A sheet-steel arch on the vehicle's roof carries its navigation scanner. The arch's 3 mm skin has an open rear edge that sways sideways. Design the piece that stiffens this edge; we build 30 vehicles a year.

Work in the plane of the edge, which leans forward 36° from vertical. Datum is the centre line at the edge's lower end. The skin's inner faces are 377 mm either side there and close in evenly, heading for 270 mm at the top, whose underside is 630 mm up the plane. Cheeks and top join in a bend of 60 mm outside radius, seen from straight behind. At the bottom, on each side, the piece meets a foot's upright, 38 mm wide.

Hands must reach lamps and cables through the middle. Someone may lean on the arch: take 150 N sideways at the top as this edge's share.

An inverted U inside the skin stiffens the edge and leaves the middle open. It is cut flat from 3.04 mm S235 by laser, welded to the skin and to the feet's uprights, and coated with the arch.

The legs are 38 mm wide, so they continue the feet's uprights. They start about 4 mm up the plane, and a weld must fill that gap to each upright: the skin alone is too limp there to hold the legs' lower ends. The uprights stand plumb, so the gap narrows from 4 mm at the back to 2 mm in front, and can be welded from behind. The top bar is 130 mm deep, much stiffer than the legs. It keeps their upper ends from turning, so each leg bends in an S and sees about half the moment of a free post. With 75 N per leg over about 495 mm, that is 75 × 248 = 18.6 N m. On a 37.5 × 3.04 mm section it gives 26 MPa. Without the welds to the uprights it could near a free post's 37 N m and 52 MPa. The uprights bend a little too, so even with the welds the stress lies somewhere between the two, still far below the 235 MPa at which the steel yields.

The outer corners have a 74.5 mm radius, which is the skin's 60 mm bend times the leaning plane's stretch of 1.24. They clear the bend but don't follow it: its inside is an ellipse in this plane, with half axes of 57 and 71 mm. That leaves a gap of up to 5 mm at each corner, too wide to weld in 3 mm sheet, so the welds to the skin keep to the straight cheeks and top. The inner corners have 30 mm, to avoid a sharp notch where leg and bar meet. The model leaves a gap of 0.09 mm at each cheek. A bent skin varies by more than that, so its cheeks are sprung apart to let the flange in, and clamped to it for welding.

The model, in FreeCAD:

```python
"""Arch rear flange."""

import math
import FreeCAD as App
import Part
from FreeCAD import Vector

T3 = 3.04
ARCH_FOOT_X, ARCH_BEND_Z, ARCH_TOP, ARCH_LEAN, ARCH_R = 412, 1482, 2140, 12, 60
ARCH_REAR = [(798, 1630), (422, ARCH_TOP)]
ARCH_FLANGE = 38


def outline(points):
    """A face through corners (u, v) or (u, v, radius)."""
    spots, ends = [Vector(p[0], p[1], 0) for p in points], []
    for k, p in enumerate(spots):
        r = points[k][2] if len(points[k]) > 2 else 0
        if not r:
            ends.append((p,))
            continue
        a = (spots[k - 1] - p).normalize()
        b = (spots[(k + 1) % len(spots)] - p).normalize()
        half = math.acos(max(-1, min(1, a.dot(b)))) / 2
        reach = r / math.tan(half)
        middle = (a + b).normalize() * (r / math.sin(half) - r)
        ends.append((p + a * reach, p + middle, p + b * reach))
    edges = []
    for this, after in zip(ends, ends[1:] + ends[:1]):
        if len(this) == 3:
            edges.append(Part.Arc(*this).toShape())
        edges.append(Part.LineSegment(this[-1], after[0]).toShape())
    return Part.Face(Part.Wire(edges))


def arch_x(z):
    return ARCH_FOOT_X - max(z - ARCH_BEND_Z, 0) * math.tan(math.radians(ARCH_LEAN))


edge = ARCH_REAR
deep = 105
drop = 0.2

rise = edge[1][1] - edge[0][1]
stretch = math.hypot(edge[1][0] - edge[0][0], rise) / rise
low, top = edge[0][1] + 3, ARCH_TOP - T3 - drop


def at(z, inset, r=0):
    u = arch_x(z + drop) - T3 / math.cos(math.radians(ARCH_LEAN)) - 0.05 - inset
    return (u, (z - edge[0][1]) * stretch, r)


half = [at(top - deep, ARCH_FLANGE, 30), at(low, ARCH_FLANGE), at(low, 0), at(top, 0, ARCH_R * stretch)]
profile = outline(half + [(-u, v, r) for u, v, r in half[::-1]])
flange = profile.extrude(Vector(0, 0, -T3))

result = flange
Part.show(result)
```
